- This shaft carries a propeller that turns clockwise seen from above, at up to 7,000 rpm, in salt spray.
- Datum: top face of the upper bearing; up is positive.
- Bearings: two, 4 mm bore, 5 mm wide, inner rings 6.9 mm outside, with a 4 mm spacer between, so the stack runs from 0 to -14. The inner rings must be clamped together, and no assembly force may pass through the balls.
- Motor bell: 6 mm bore from +3 to +9, to be held fast.
- Propeller and washer: above the bell, up to +17.6.
- Cap: sits at +17.6, M6 x 1, bored 10.9 mm deep, tightened to 2 N m. Its hand of thread is to suit the rotation.
- Load: 18 N upward thrust, 0.45 N m peak.
- 5,000 a year.

A clockwise propeller's drag turns the cap anticlockwise on its stud, which tightens a left-hand thread. So the M6 x 1 stud is left-handed. At 2 N m it is pulled with about 1,700 N, or 83 MPa on 20 mm².

The journal is 3.992 mm, so both bearings slide on by hand. A 6.8 mm collar bears on the upper inner ring only. The lower end stops 0.2 mm short of the stack, so a washer and an M2.5 screw in the shaft's end clamp rings and spacer between them.

The tapped hole leaves a wall of just 0.75 mm. It therefore ends 1.3 mm below the upper bearing, and the shaft is solid where the propeller bends it most.

Above the collar, 5.5 mm of shaft at 6.025 mm is a press fit in the bell.

It is turned from 420 stainless, which can be hardened and ground for the bearing fit. It resists salt less well than 316, so it needs rinsing.

The model, in build123d:

```python
"""Motor shaft LH. Z counts up from the foot of the motor post, so the brief's datum, the top face of the upper bearing, lies at Z = 38."""

from build123d import *

POST_H = 39
BEARING = (4, 13, 5)  # 624: bore, outside, width
BEARING_SPACER = (6, 4.1, 4)  # between the inner rings
BEARINGS_TOP = POST_H - 1
UPPER_BEARING_Z = BEARINGS_TOP - BEARING[2]
SHOULDER_Z = UPPER_BEARING_Z - BEARING_SPACER[2]
LOWER_BEARING_Z = SHOULDER_Z - BEARING[2]
WEB_Z = 41
HUB_Z = 47
STUD_D, STUD_TOP = 6, 63.5  # M6 propeller stud, left-handed on the clockwise rotors, so that drag tightens each cap
SHAFT_PRESS_D = STUD_D + 0.025  # s6 in the bell
JOURNAL_D = BEARING[0] - 0.008  # g6: the shaft slides in, and its screw clamps both inner rings
SHAFT_COLLAR_D = 6.8
SHAFT_END = LOWER_BEARING_Z + 0.2  # short of the lower ring's face


def half_section(*points, rounds=()):
    """The section of a round piece through (radius, height) points; rounds: (point, radius)."""
    with BuildSketch(Plane.XZ) as section:
        with BuildLine():
            Polyline(*points, close=True)
        make_face()
        for point, radius in rounds:
            fillet(section.vertices().sort_by_distance((*point, 0))[0], radius)
    return section.sketch


end, journal, collar, press = SHAFT_END, JOURNAL_D / 2, SHAFT_COLLAR_D / 2, SHAFT_PRESS_D / 2
with BuildPart() as shaft:
    revolve(half_section((1.25, end), (journal - 0.2, end), (journal, end + 0.2), (journal, BEARINGS_TOP), (collar, BEARINGS_TOP), (collar, WEB_Z), (press, WEB_Z), (press, HUB_Z - 0.5),
                         (STUD_D / 2, HUB_Z), (STUD_D / 2, STUD_TOP - 0.7), (STUD_D / 2 - 0.7, STUD_TOP), (0, STUD_TOP), (0, end + 7.5), (1.25, end + 7.5)), Axis.Z)

result = shaft.part
```
